An isolator snaps over when its crank passes dead centre against a compression spring. This part carries the spring's force to the crank and keeps the spring straight.
- Datum: the axis of the 8 mm crank pin. The pin sits between two webs 13 mm apart, whose ends are rounded to 8 mm about it.
- A swivelling block guides the part in a 12 mm bore. The block's axis is 81 mm from the datum at dead centre and 88 mm at most. Its spring seat lies 7 mm before that axis, and its bore ends 11 to 12.5 mm behind.
- Spring: 20 mm outside, 13.6 mm inside, 98 mm free, 16.1 N/mm. It must press with 580 N at dead centre.
- Plates 22 mm apart enclose everything.
- During assembly, a 3 mm pin behind the block must hold the spring pressed, the axes 85.5 mm apart.
- Yearly need: 150.

This is a round part with one flattened end, so I turn it from 20 mm free-cutting steel, mill the flats and zinc plate it. The load is light: 580 / (8 x 12.6) = 5.8 N/mm² in the eye.

The spring's force fixes the collar. For 580 N it is pressed by 36 mm to 62 mm, so its seat must lie 81 - 7 - 62 = 12 mm from the eye. The collar is 20 mm across, as wide as the spring, and starts at 9 mm, which clears the webs' rounded ends by 1 mm. The tongue between the webs is 12.6 mm thick, with 0.2 mm free on each side. Its eye is reamed to 8.1 mm.

The stem is 11.8 mm thick and slides in the 12 mm bore. It ends 110 mm from the eye, so even at 88 mm it still stands 9.5 mm out of the block. The fitting pin bears on the bore's nearest edge, so its hole lies at 85.5 + 11 + 1.5 = 98 mm.

The model, in build123d:

```python
"""Toggle plunger. From its eye along z. The spring stands on its collar, and its stem slides in the pivot."""

from build123d import *

PLAY = 0.2  # on each side of the tongue, and on the stem's diameter; half of it on the eye's diameter
SHAFT_CHAMFER = 0.4
CRANK_GAP = 13
CRANK_PIN = 8
CRANK_EYE = 16
PLUNGER_D, PLUNGER_L, PLUNGER_HEAD, PLUNGER_COLLAR, FITTING_PIN_Z = 12, 110, 20, (9, 12), 98  # from its eye
ARM_PIN = 3
CUT = Mode.SUBTRACT
CENTRE = ((0, 0),)


def span(size, middle=0):
    return middle - size / 2, middle + size / 2


def block(x, y, z, mode=Mode.ADD):
    """A box between the limits x, y and z."""
    with Locations(tuple((a + b) / 2 for a, b in (x, y, z))):
        Box(*(abs(b - a) for a, b in (x, y, z)), mode=mode)


def boss(d, z, at=CENTRE, mode=Mode.ADD):
    """Cylinders between the heights z."""
    with Locations(*[(x, y, sum(z) / 2) for x, y in at]):
        Cylinder(d / 2, abs(z[1] - z[0]), mode=mode)


def drill(d, at=CENTRE, plane=Plane.XY, depth=None):
    """Holes square to a plane: through, or to a depth."""
    with Locations(*[plane.location * Pos(*p) for p in at]):
        Hole(d / 2, depth)


with BuildPart() as part:
    boss(PLUNGER_HEAD, (-CRANK_EYE / 2, PLUNGER_COLLAR[1]))
    for s in (-1, 1):
        block((s * (CRANK_GAP / 2 - PLAY), s * PLUNGER_HEAD), span(PLUNGER_HEAD), (-CRANK_EYE / 2, PLUNGER_COLLAR[0]), CUT)
    boss(PLUNGER_D - PLAY, (PLUNGER_COLLAR[1], PLUNGER_L))
    chamfer(part.edges().group_by(Axis.Z)[-1], SHAFT_CHAMFER)
    drill(CRANK_PIN + PLAY / 2, plane=Plane.YZ)
    drill(ARM_PIN, [(0, FITTING_PIN_Z)], Plane.XZ)  # a pin behind the pivot keeps the spring pressed until the plates are bolted

result = part.part
```
